Circuit breakers in a furnace's base sit on an upright mounting rail, so that their toggles face a rear hatch. Two brackets hold this rail above a tray of 1.9 mm galvanised steel. Heights are from the tray's upper face.

- Rail: 35 mm wide, lying level with its centre 75 mm up. It is fixed by one M4 screw to each bracket, 210 mm apart, driven from the hatch side.
- Switchgear: 1.4 kg with the rail. It stands out toward the hatch and reaches down to 30 mm above the tray.
- A wiring duct runs 32 mm in front of the rail's back. Wires rise through that gap, so it should stay as free as possible.
- A breaker may be pushed toward the duct with 50 N at the rail's height, all of it on one bracket.

The brackets stay on the tray for good. Dry air inside a closed base. Make 80 a year.

What loads this bracket is a finger on a breaker, more than the breakers' weight. It is an angle of 2.66 mm galvanised sheet, 30 mm wide and 93 mm high, laser-cut, folded once and spot-welded to the tray.

A 50 N push at 75 mm gives 3.75 N m. The section modulus is 30 × 2.66² / 6 = 35 mm³, so the stress is about 106 MPa. Made from the tray's 1.9 mm sheet, the bracket would see twice that.

The foot turns toward the hatch, under the switchgear, where 30 mm of height is free. Only the upright's thickness and a nut then stand in the wiring gap, which keeps 27 mm.

The upright ends 18 mm above the rail's centre, and so backs its full width. A 5.4 mm hole takes a press-in M4 nut on the far side, and the screw goes in from the hatch.

The part in build123d (millimetres):

```python
"""Rail bracket. Spot-welded to the tray; the rail lies on its face y = 0."""

from types import SimpleNamespace as Sizes
from build123d import *

BEND_R = 2
CLINCH_HOLE = {3: 4.2, 4: 5.4, 5: 6.4, 6: 8.7}
UPRIGHT_RAIL = Sizes(x=-62, y=45, z=75, length=240, holes=(-105, 105))  # its breakers' toggles and all its screws face the hatch
RAIL_BRACKET = Sizes(w=30, foot=30, over=18)
BRACKET_T = 2.66
Z = Vector(0, 0, 1)
CUT = Mode.SUBTRACT


def outline(points, plane=Plane.XY):
    """A closed outline; a third number rounds that corner."""
    if sum(a[0] * b[1] - b[0] * a[1] for a, b in zip(points, points[1:] + points[:1])) < 0:
        points = points[::-1]
    with BuildSketch(plane) as sketch:
        Polygon(*[p[:2] for p in points], align=None)
        for u, v, radius in (p for p in points if len(p) > 2):
            fillet(sketch.vertices().sort_by_distance((u, v, 0))[0], radius)
    return sketch.sketch


def folded(line, t, plane):
    """The section of bent sheet. The metal lies left of the line; a third number is that bend's inside radius."""
    spots = [Vector(*p[:2]) for p in line]
    ways = [(b - a).normalized() for a, b in zip(spots, spots[1:])]
    near, far = [], []
    for point, spot, before, after in zip(line, spots, ways[:1] + ways, ways + ways[-1:]):
        other = spot + Z.cross(before + after) * (t / (1 + before.dot(after)))
        radius, turn = point[2] if len(point) > 2 else BEND_R, before.cross(after).Z
        near.append((spot.X, spot.Y) + ((radius + t * (turn > 0),) if abs(turn) > 1e-6 else ()))
        far.append((other.X, other.Y) + ((radius + t * (turn < 0),) if abs(turn) > 1e-6 else ()))
    return outline(near + far[::-1], plane)


def circles(points, d, plane=Plane.XY):
    with BuildSketch(plane) as sketch:
        with Locations(*points):
            Circle(d / 2)
    return sketch.sketch


def pierce(sketch, reach=4):
    """Cuts a sketch out, so far to either side of its plane."""
    extrude(sketch, amount=reach, both=True, mode=CUT)


with BuildPart() as bracket:
    extrude(folded([(-BRACKET_T, UPRIGHT_RAIL.z + RAIL_BRACKET.over), (-BRACKET_T, 0, 3), (RAIL_BRACKET.foot, 0)], BRACKET_T, Plane.YZ), amount=RAIL_BRACKET.w / 2, both=True)
    pierce(circles([(0, UPRIGHT_RAIL.z)], CLINCH_HOLE[4], Plane.XZ))

result = bracket.part
```
